Four lengthwise members, two low and two high, form the chassis frame of a 140 kg outdoor delivery robot, and one design should serve all four places; 240 are needed a year. Measured from the rear end, 30 mm wide uprights meet it at 122, 262, 662 and 802 mm, low crossmembers at 15, 452 and 927 mm, and high crossmembers at 74, 670, 805 and 895 mm, the outermost low ones flush with the frame's ends. The worst load is 1,150 N, when a bump triples the weight on the high crossmember at 74 mm, and road spray reaches every face.

The end crossmembers are 30 mm wide and centred 15 mm from the ends, so the length is 942 mm. I use square steel tube, 30 × 30 × 1.5 mm, because its flat faces meet the 30 mm uprights without any shaping and weld all round.

The load at 74 mm hangs 48 mm behind the nearest upright: 1,150 N × 48 mm = 55 N m. The section modulus is about 1,460 mm³, so the stress is 38 MPa, far below the 235 MPa yield of S235.

The tube has no holes. Whatever has to be screwed on can go to the crossmembers, and a plain rail fits any of the four places either way round. The only work is two square saw cuts. It is powder coated together with the welded frame, which also covers the seams against spray. But the powder doesn't reach far into the tube, and both ends are open, so spray gets in and would rust bare steel inside. I therefore have the inside sprayed with cavity wax over the whole 942 mm, by a lance through the ends. This comes after coating, as the oven's heat would melt the wax out. The ends stay open, so that water can drain.

The part in FreeCAD (millimetres):

```python
"""Rail, along x. The origin is the middle of the tube, 471 mm from the rear end."""

import FreeCAD as App
import Part
from FreeCAD import Vector

TUBE = 30
TUBE_WALL = 1.5
TUBE_R = 3
FRAME_X = (-462, 480)


def rounded_bar(length, size, radius):
    """A square bar along x, centred on the origin, with its long edges rounded."""
    bar = Part.makeBox(length, size, size, Vector(-length / 2, -size / 2, -size / 2))
    long_edges = [e for e in bar.Edges if abs(e.Length - length) < 1e-6]
    return bar.makeFillet(radius, long_edges)


# Once the welded frame is coated, the inside is sprayed with cavity wax over this whole length.
RAIL_L = FRAME_X[1] - FRAME_X[0]
length = RAIL_L
wall = TUBE_WALL

outside = rounded_bar(length, TUBE, TUBE_R)
inside = rounded_bar(length, TUBE - 2 * wall, TUBE_R - wall)

result = outside.cut(inside)
Part.show(result)
```
